An exchangeable massage head takes its vacuum from the robot through a port off to one side, and needs it in the middle of its face. Your part carries the air between them and connects by itself when the head is pushed on.

Datum: the face where head meets robot, on the head's axis; depths go down into the head.
- Port: 38.5 mm off the axis. In the robot's face sits a 2 mm lip seal for a 4 mm pipe, with a 4.5 mm bore behind it.
- The head's metal top has a 4.1 mm hole there, 6 mm deep. Below it, down to 28, the wall is 41 mm from the axis.
- Suction cup: on the axis, a second such seal from 68 to 70; a filter lies at 73.

A key pin turns the head to its place over the last 4.5 mm of travel. The metal top is earthed, and the patient must stay insulated from it. 80 kPa of vacuum, moist air, 200 a year.

The air must step 38.5 mm sideways within the head, and nothing conductive may link the patient to the earthed top. A metal pipe is out. Rigid polycarbonate tube, 4 mm outside and 3 mm inside, insulates, keeps its shape under vacuum and bends warm.

Two bends of 12 mm radius, three times the diameter, make the step at 33 mm depth. The upper leg runs 0.5 mm clear of the wall. All three legs lie in one plane, so a simple former does it.

The upper end stands 4 mm above the face. That passes the 2 mm seal, yet the key pin, at 4.5 mm, engages first, so the pipe meets its hole already aligned. The lower end stops at 72, beyond the second seal and 1 mm short of the filter. Both ends have a 0.3 mm chamfer to spare the seals' lips. Adhesive in the 4.1 mm hole holds the pipe.

The part in CadQuery (millimetres):

```python
"""Air pipe. z points up from a zero 205 above the face where head meets robot, so that face is at z = -205 and the head lies below it."""

import math
import cadquery as cq

COUPLING_SEAM = 205
AIR_R = 38.5
PIPE_D, PIPE_WALL, PIPE_BEND, PIPE_LEAD, PIPE_PROUD, PIPE_RUN, PIPE_END = 4, 0.5, 12, 0.3, 4, 238, 277  # it goes in after the key pin has


def air_pipe_path():
    """From the robot's port down and in to the head's axis, in the plane of the port."""
    return (
        cq.Workplane("XZ")
        .moveTo(AIR_R, PIPE_PROUD - COUPLING_SEAM)
        .lineTo(AIR_R, PIPE_BEND - PIPE_RUN)
        .tangentArcPoint((AIR_R - PIPE_BEND, -PIPE_RUN), relative=False)
        .lineTo(PIPE_BEND, -PIPE_RUN)
        .tangentArcPoint((0, -PIPE_RUN - PIPE_BEND), relative=False)
        .lineTo(0, -PIPE_END)
    )


def make_air_pipe():
    """Of plastic, so that no way leads from the patient to the head's earthed metal top."""
    return (
        cq.Workplane("XY", origin=(AIR_R, 0, PIPE_PROUD - COUPLING_SEAM))
        .circle(PIPE_D / 2)
        .circle(PIPE_D / 2 - PIPE_WALL)
        .sweep(air_pipe_path())
        # the outer edge of each end
        .faces("|Z")
        .edges()
        .filter(lambda e: e.Length() > math.pi * (PIPE_D - PIPE_WALL))
        .chamfer(PIPE_LEAD)
    )


result = make_air_pipe()
```
